- Passes a finger's press from a flexible tongue in a toy aircraft's foam skin down to a small push switch.
- Datum: top of the switch cap at rest, on its axis, Z up; mm.
- Switch cap: 1.5 across, travels 0.25 down; single switches vary from 0.05 to 0.35.
- A fixed roof lies between z 0.4 and z 1.5, with a 3.2 hole on the axis.
- The skin's underside is at z 3.6. The room between roof and skin is at least 13 across.
- The tongue is cut free by a ring-shaped slit, 8.2 across outside. The piece must never escape through it, even if the tongue is lifted.
- It is dropped in loose from above before the skin goes on.
- Press: 2 to 4 N. Yearly need: 100,000.

A loose pin with a collar does the whole job, with no spring of its own: the switch returns it. It is injection moulded in ABS.

The pin is 3 mm thick, which leaves 0.1 mm all round in the roof's hole, and covers the 1.5 mm cap. At 3.5 mm long it stops 0.1 mm short of the skin, so the skin does not hold the switch down.

The flange is 12 mm across, which laps the foam round the 8.2 mm slit by 1.9 mm and leaves 0.5 mm all round in the 13 mm room. With a 9 mm flange, only 0.4 mm of soft foam all round would keep the pin in when the tongue is lifted, and a prying finger can push that aside. Its underside rests 0.6 mm above the roof. The switch moves 0.25 mm, so it closes with 0.35 mm still to spare, and one that needs 0.35 mm leaves 0.25 mm. At 0.4 mm above the roof, that one would leave only 0.05 mm, which mould tolerances can use up. The flange is 1 mm thick, so its top stays 0.5 mm below the skin.

Both ends of the pin have 0.3 mm chamfers, which help it find the hole. The mould parts on the flange's top, with the gate on its rim, away from the ends that touch.

The model, in FreeCAD:

```python
"""Plunger. Stands on the switch; its flange keeps it under the airframe's skin."""

import FreeCAD as App
import Part
from FreeCAD import Vector

SPINE_TOP = 32
BUTTON_SKIN = 3.2
PLAY = 0.1
BOX_TOP = 26.7
BOARD_T = 0.8
BOARD_Z = 22.8
BOARD_TOP = BOARD_Z + BOARD_T
SWITCH_H = 1.6
PLUNGER_Z = BOARD_TOP + SWITCH_H
PLUNGER_D, PLUNGER_FLANGE_D, PLUNGER_FLANGE_T, PLUNGER_FLANGE_Z = 3, 12, 1, BOX_TOP + 0.6
PLUNGER_TOP = SPINE_TOP - BUTTON_SKIN - PLAY

plunger = Part.makeCylinder(PLUNGER_D / 2, PLUNGER_TOP - PLUNGER_Z)
plunger = plunger.makeChamfer(0.3, [e for e in plunger.Edges if isinstance(e.Curve, Part.Circle)])
flange = Part.makeCylinder(
    PLUNGER_FLANGE_D / 2, PLUNGER_FLANGE_T, Vector(0, 0, PLUNGER_FLANGE_Z - PLUNGER_Z)
)
plunger = plunger.fuse(flange).removeSplitter()

result = plunger
Part.show(result)
```
